Design the shaft of a 2,000 rpm servo motor with 97.3 Nm peak torque. Stations run rearward from the mounting face.

- Output end: plain, 32 k6, from −60 to 0, with an M10 centre thread. A belt pulls 2,000 N at −30.
- Shaft seal: 40 mm bore, lip near 7.5, pushed on from the front.
- Front bearing: 40 x 80 x 18, from 13 to 31, fixed both ways.
- Rotor core: sheet packets, 50 mm bore, from 78 to 303, fitted from the rear. The length varies a little.
- An aluminium disc, 48 mm bore and 8 mm thick, against each end of the core.
- Rear bearing: 30 x 62 x 16, from 341 to 357.
- Encoder: 1:10 taper plug, 9.25 mm at station 365.6, drawn in by an M5 screw.

Press and shrink fits may have 0.1 mm of interference at most. 3,000 a year.

The main seats must run true to each other, so the shaft is turned from heat-treated 42CrMo4 bar, and its output end, seal track, bearing seats and core seat are ground between centres. The nominal bending stress is highest at the root of the output end: 2,000 N x 30 mm over 3,217 mm³ gives 19 MPa. The peak torque adds 97,300 Nmm over 6,434 mm³, or 15 MPa of shear. Together they equal 32 MPa (von Mises), far below the steel's yield point of some 650 MPa, so the given 32 mm is ample.

The diameters step down from the 50.06 mm core seat toward both ends, so the parts slide on freely up to their seats; only the front bearing is pressed along the seal's track first. The 0.06 mm of grip carries the torque without a key. The core seat stops 2.5 mm short of the core's end, so the rear disc always closes on the sheets.

A 47 mm shoulder and a snap-ring groove fix the front bearing. No grinding wheel can cut a sharp inner corner, so both bearing seats meet their shoulders, at 31 and 341, in a fillet of 0.6 mm, which stays clear of the bearings' own corners of at least 1 mm. The seal's track is hardened, and a 25° lead-in from 36.8 mm spares the lip. At the tail, a 60° centre lies before the taper, so the tailstock never touches the encoder's seat.

The model, in build123d:

```python
"""Shaft."""

from functools import cache
from math import radians, tan
from build123d import *

PITCH = {2.5: 0.45, 3: 0.5, 4: 0.7, 5: 0.8, 6: 1, 8: 1.25, 10: 1.5}
TAP_DRILL = {2.5: 2.05, 3: 2.5, 4: 3.3, 5: 4.2, 6: 5, 8: 6.8, 10: 8.5}
DRILL_POINT = 140
STACK_AT = 78
STACK_L = 225
STACK_END_AT = STACK_AT + STACK_L
SHAFT_END_D, SHAFT_END_L, SHAFT_FILLET = 32, 60, 1.6       # plain shaft end, 32 k6
CENTRE_M, CENTRE_DEPTH, CENTRE_BORE, CENTRE_MOUTH = 10, 22, (10.5, 7.5), 16    # DIN 332 DS M10
FRONT_BEARING, FRONT_BEARING_AT = (40, 80, 18), 13         # 6208-2RS, located
REAR_BEARING, REAR_BEARING_AT = (30, 62, 16), 341          # 6206-2RS, floating
BEARING_END_AT = FRONT_BEARING_AT + FRONT_BEARING[2]
BEARING_GRIP = 0.01
SEAT_FILLET = 0.6                                          # left by the grinding wheel; the bearings' own corners are at least 1
SEAL = (40, 52, 7)
SEAL_LEAD_D, SEAL_LEAD_ANGLE, SEAL_LEAD_R = 36.8, 25, 1.5  # ISO 6194-1 lead-in on the shaft, with a rounded edge
SNAP_GROOVE_D = 38.5
SNAP_GROOVE_W = 1.6
FRONT_SHOULDER_D, REAR_SHOULDER_D, CORE_SEAT_D, DISC_SEAT_D = 47, 37, 50, 48
STACK_TAKE_UP = 2.5                                        # the core's seat ends short, so that the rear disc closes on the core whatever its length
TAIL_D, TAIL_END_AT, TAIL_CENTRE_D = 20, 368, 12           # a 60 degree centre before the taper takes the tailstock and leads the encoder in
TAPER_D, TAPER_L, TAPER, TAIL_M, TAIL_DEPTH = 9.25, 12, 0.1, 5, 25    # 1:10 encoder taper
CORE_GRIP = 0.06                                           # shrunk on at 180 C: it runs true, and needs no key to spoil the balance
DISC_T = 8
DISC_GRIP = 0.08


def outline(points, plane=Plane.XY):
    """A face through points (u, v), or (u, v, radius) at a rounded corner."""
    with BuildSketch(plane) as sketch:
        Polygon(*[p[:2] for p in points], align=None)
        for u, v, *radius in points:
            if radius:
                fillet(sketch.vertices().sort_by_distance((u, v, 0))[0], radius[0])
    return sketch.sketch


def turned(points):
    """The solid of revolution about Z of a half section (r, z)."""
    with BuildPart() as body:
        revolve(outline(points, Plane.XZ), Axis.Z)
    return body.part


def sleeve(bore, outside, z0, z1):
    return turned([(bore / 2, z0), (outside / 2, z0), (outside / 2, z1), (bore / 2, z1)])


def point_of(d):
    return d / 2 / tan(radians(DRILL_POINT / 2))


def drill_depth(m, depth):
    return round(depth + 2 * PITCH[m], 1)


@cache
def drilled(d, depth):
    """A blind hole, from z = 0 downward."""
    return turned([(0, 0), (d / 2, 0), (d / 2, -depth), (0, -depth - point_of(d))])


@cache
def tapped(m, depth):
    """A blind tapped hole, from z = 0 downward."""
    core, deep = TAP_DRILL[m], drill_depth(m, depth)
    return turned([(0, 0), (m / 2, 0), (m / 2, -depth), (core / 2, -depth), (core / 2, -deep), (0, -deep - point_of(core))])


def facing(origin, normal):
    return Plane(origin=origin, z_dir=normal).location


SEAL_LEAD_L = (SEAL[0] - SEAL_LEAD_D) / 2 / tan(radians(SEAL_LEAD_ANGLE))
CORE_SEAT_END_AT = STACK_END_AT - STACK_TAKE_UP


def shaft_outline(stock=0):
    """Half section from the front end to the tail, by stations; stock stays on what is ground."""
    end, front, rear = SHAFT_END_D / 2 + stock, (FRONT_BEARING[0] + BEARING_GRIP) / 2 + stock, (REAR_BEARING[0] + BEARING_GRIP) / 2 + stock
    disc, core, a, b = (DISC_SEAT_D + DISC_GRIP) / 2, (CORE_SEAT_D + CORE_GRIP) / 2 + stock, FRONT_SHOULDER_D / 2, REAR_SHOULDER_D / 2
    disc_from, disc_to, rear_end = STACK_AT - DISC_T, STACK_END_AT + DISC_T + STACK_TAKE_UP, REAR_BEARING_AT + REAR_BEARING[2] + 1.5
    return [(SHAFT_END_D / 2 - 1, -SHAFT_END_L), (end, -SHAFT_END_L + 1 + stock), (end, 0, SHAFT_FILLET - stock), (SEAL_LEAD_D / 2 + stock, 0), (front, SEAL_LEAD_L, SEAL_LEAD_R),
            (front, BEARING_END_AT, SEAT_FILLET - stock), (a - 0.5, BEARING_END_AT), (a, BEARING_END_AT + 0.5), (a, disc_from - 2), (disc, disc_from), (disc, STACK_AT), (core, STACK_AT),
            (core, CORE_SEAT_END_AT - 1.5 - 3 * stock), (core - 0.5 - stock, CORE_SEAT_END_AT), (disc, CORE_SEAT_END_AT), (disc, disc_to), (disc - 0.5, disc_to + 2), (b, disc_to + 2, 2),
            (b, REAR_BEARING_AT - 0.5), (b - 0.5, REAR_BEARING_AT), (rear, REAR_BEARING_AT, SEAT_FILLET - stock), (rear, rear_end - 1.5 - 3 * stock), (rear - 0.5 - stock, rear_end),
            (TAIL_D / 2, rear_end, 1), (TAIL_D / 2, TAIL_END_AT - 0.5), (TAIL_D / 2 - 0.5, TAIL_END_AT)]


CENTRE_CONE_L = (CENTRE_MOUTH - CENTRE_BORE[0]) / 2 / tan(radians(30))
TAPER_AT = TAIL_END_AT - (TAIL_CENTRE_D - TAPER_D) / 2 / tan(radians(30))
TAPER_BORE = [(TAIL_CENTRE_D / 2, TAIL_END_AT), (TAPER_D / 2, TAPER_AT), ((TAPER_D - TAPER * TAPER_L) / 2, TAPER_AT - TAPER_L)]

with BuildPart() as shaft:
    add(turned([(0, -SHAFT_END_L), *shaft_outline(), (0, TAIL_END_AT)]))
    add(sleeve(SNAP_GROOVE_D, FRONT_SHOULDER_D, FRONT_BEARING_AT - SNAP_GROOVE_W, FRONT_BEARING_AT), mode=Mode.SUBTRACT)
    with Locations(facing((0, 0, -SHAFT_END_L), (0, 0, -1))):
        add(tapped(CENTRE_M, CENTRE_DEPTH), mode=Mode.SUBTRACT)
        add(turned([(0, 0), (CENTRE_MOUTH / 2, 0), (CENTRE_BORE[0] / 2, -CENTRE_CONE_L), (0, -CENTRE_CONE_L)]), mode=Mode.SUBTRACT)
        add(drilled(*CENTRE_BORE), mode=Mode.SUBTRACT)
    add(turned([(0, TAIL_END_AT), *TAPER_BORE, (0, TAPER_BORE[-1][1])]), mode=Mode.SUBTRACT)
    with Locations((0, 0, TAIL_END_AT)):
        add(tapped(TAIL_M, TAIL_DEPTH), mode=Mode.SUBTRACT)

result = shaft.part
```
